We need a closure for the cable port between the wiring room and the motor bay in a welding robot's base. The port is a round hole, 84 mm across and left as cast, in a 10 mm iron wall.

One harness, 9 mm across, passes through it. Its plugs are already fitted and are larger than the harness. Take the port's centre as datum, with y sideways and z up. On the motor side a motor stands only 5.7 mm off the wall from y = −21 to beyond the port's +y edge. At y below −21 there is about 30 mm of room, and there the harness turns upward.

Keep out dust and splashes (IP54), with some oil mist about. Nothing loads the part except the harness's own pull. It goes in by hand, and must come out again for service. 1,500 a year.

An as-cast hole is neither round nor smooth, so the closure has to be soft. I cut it from 12 mm chloroprene sheet, which stands oil mist, with a steel-rule die: one stroke makes rim and cable hole.

The disc is 86.5 mm across, 2.5 mm over the port, and holds by its own squeeze, without screws. A cast hole can come out about 1 mm over or under size: in an 85 mm port a disc of 84.6 mm, 0.6 mm over the nominal port, is 0.4 mm too small, and neither holds nor seals. The 86.5 mm disc has 1.5 mm of squeeze in an 85 mm port and 3.5 mm in an 83 mm one, where soapy water helps it in. At 12 mm it is thicker than the 10 mm wall. It can sit 1 mm below the motor-side face and still grip the rest of the bore.

The 9 mm harness hole lies at y = −29, z = 12. Its nearest edge is at y = −24.5, past the motor's side, so the harness can bend upward. Only 7.4 mm of rubber remains between hole and rim. The fitter slits that with a knife, lays the disc round the finished harness and presses it in, which closes the cut.

CAD program (OpenSCAD, mm):

```openscad
// Base bung, drawn flat with the port's centre at the origin: x here is the brief's y, and y is its z. The thickness runs along z, from the motor side toward the wiring room.

$fn = 180;

base_port = 84;
bung_t = 12;  // rubber bungs shut the wiring room round the harness, toward the J1 motor and in the cable tube
bung_tight = 2.5;  // over the hole, on the diameter; the base's port is left as cast, and can be 1 over or under size
harness_at = [-29, 12];  // the place and size of the hole for the harness
harness_hole = 9;
eps = 0.01;

// The fitter slits it from rim to hole and lays it round the harness; the cut closes as it is pressed in, and is not drawn.
module base_bung() {
    difference() {
        cylinder(d = base_port + bung_tight, h = bung_t);
        translate([harness_at.x, harness_at.y, -eps])
            cylinder(d = harness_hole, h = bung_t + 2 * eps);
    }
}

base_bung();
```
